- Takes 360 W from a processor lid and spreads it to the cooling fins above.
- Datum: the lid's middle; z = 0 at the face that bears on the lid's thermal pad.
- Lid: 68 (x) by 71 (y).
- Six shoulder screws, 5.6 mm, at x = -34, 0, 34 and y = ±52. Round each a spring, 8.6 outside, presses down with 63 N.
- On top are soldered four flat heat pipes, 8 wide and 90 long, lying along x at y = ±9 and ±27, and a fin block 88.8 by 92.
- Memory sockets begin at x = ±49.9.
- The lid of the server is at z = 28; every millimetre used here is lost to the fins.
- Air at 35 °C or more, running continuously. 20,000 a year.

Copper, because the heat has to spread sideways in a thin plate; the pipes above carry it on to the outer fins. At 2.9 mm the plate leaves 25.1 mm below the server's lid for fins.

The plate must also stand the springs. Three of them press 190 N at y = 52, and the processor's edge is at 35.5, so the plate carries 190 x 16.5 = 3,140 N·mm there. Across 90 mm of width that is about 25 MPa, before counting the help of the fins.

The outline is 90 x 122 mm: it stays 4.9 mm off the memory sockets and gives each spring a full seat. Six 6 mm holes let the 5.6 mm shoulders slide, so the springs alone set the force.

It is blanked, then the chip face is ground flat, since the pad is thin. Nickel plating protects the copper and takes solder.

The part in FreeCAD (millimetres):

```python
"""Sink base. Here z = 0 is the underside of the server's floor, 14 below the face that bears on the thermal pad."""

import FreeCAD as App
import Part
from FreeCAD import Vector

CPU_TOP = 14
SINK_W, SINK_L, SINK_T, SINK_SCREWS = 90, 118, 2.9, [(x, y) for x in (-34, 0, 34) for y in (-52, 52)]

length = SINK_L + 4
plate = Part.makeBox(SINK_W, length, SINK_T, Vector(-SINK_W / 2, -length / 2, CPU_TOP))
upright = [e for e in plate.Edges if abs(e.tangentAt(e.FirstParameter).z) > 0.99]
plate = plate.makeFillet(4, upright)

holes = [Part.makeCylinder(3, SINK_T + 2, Vector(x, y, CPU_TOP - 1)) for x, y in SINK_SCREWS]
result = plate.cut(holes)
Part.show(result)
```
